Four pistons hang by their heads in a moulded bar that drives them up and down in a pipette, and this part must press the heads onto their seats so that no motion is lost when the stroke reverses. Measured from the middle of the four, the pistons stand in line at ±4.5 and ±13.5 mm, each with a head 2.2 mm across that rises 0.25 mm above the bar's flat top; holes for 1.8 mm tapping screws with 3.4 mm heads lie 2.6 mm to one side of that line, at ±9 mm, and a guide boss 5.4 mm across can stand on the line at 0. Seal drag lifts each head with an estimated 0.7 N at most; the pipette is steamed at 121 °C, and with two sets of four in each, 10,000 are needed a year.

Each head needs its own spring, because four heads never stand at exactly the same height under one stiff plate. I stamp a flat comb from 0.3 mm hard 301 strip, which resists steam and needs no bending: the heads themselves lift the fingers by 0.25 mm and so load them.

The four fingers are 1.6 mm wide and 6.1 mm long and reach right across the heads. They lie along the rolling direction, where the strip bends best. A finger held rigidly at its root, with 3.9 mm to the head's edge, would reach 1.5 x 190,000 x 0.3 x 0.25 / 3.9² = 1,400 MPa, too much for comfort. The spine is therefore only 1.8 mm wide and can twist beside the screws, which takes up part of the lift. The force that remains is to be tested against the drag.

Two lugs with 2.1 mm holes take the screws. The spine runs 5 mm off the pistons' line and so passes the guide boss. All corners of the outline are rounded to 0.5 mm, so none starts a crack.

The model, in FreeCAD:

```python
"""Piston clip."""

import FreeCAD as App
import Part
from FreeCAD import Vector

PITCH = 9
CLIP_T = 0.3
CLIP_X = 2.6
CLIP_HOLE = 2.1


def clip_outline():
    """A comb: four fingers for the pistons' heads and two lugs for the screws."""
    points = [(6.8, -14.3), (6.8, 14.3)]
    for k in range(3, -4, -1):
        y = k * PITCH / 2
        if k:
            reach, half = (-1.1, 0.8) if k % 2 else (CLIP_X - 2.1, 2.1)
            points += [(5, y + half), (reach, y + half), (reach, y - half), (5, y - half)]
    return points[:2] + points[3:-1]


def make_piston_clip():  # drawn flat; the pistons' heads lift its fingers by 0.25 mm
    points = [Vector(x, y, 0) for x, y in clip_outline()]
    blank = Part.Face(Part.makePolygon(points + points[:1]))
    clip = blank.extrude(Vector(0, 0, CLIP_T))
    corners = [e for e in clip.Edges if e.BoundBox.ZLength > CLIP_T / 2]
    clip = clip.makeFillet(0.5, corners)
    for y in (-PITCH, PITCH):
        clip = clip.cut(Part.makeCylinder(CLIP_HOLE / 2, CLIP_T + 2, Vector(CLIP_X, y, -1)))
    return clip


result = make_piston_clip()
Part.show(result)
```
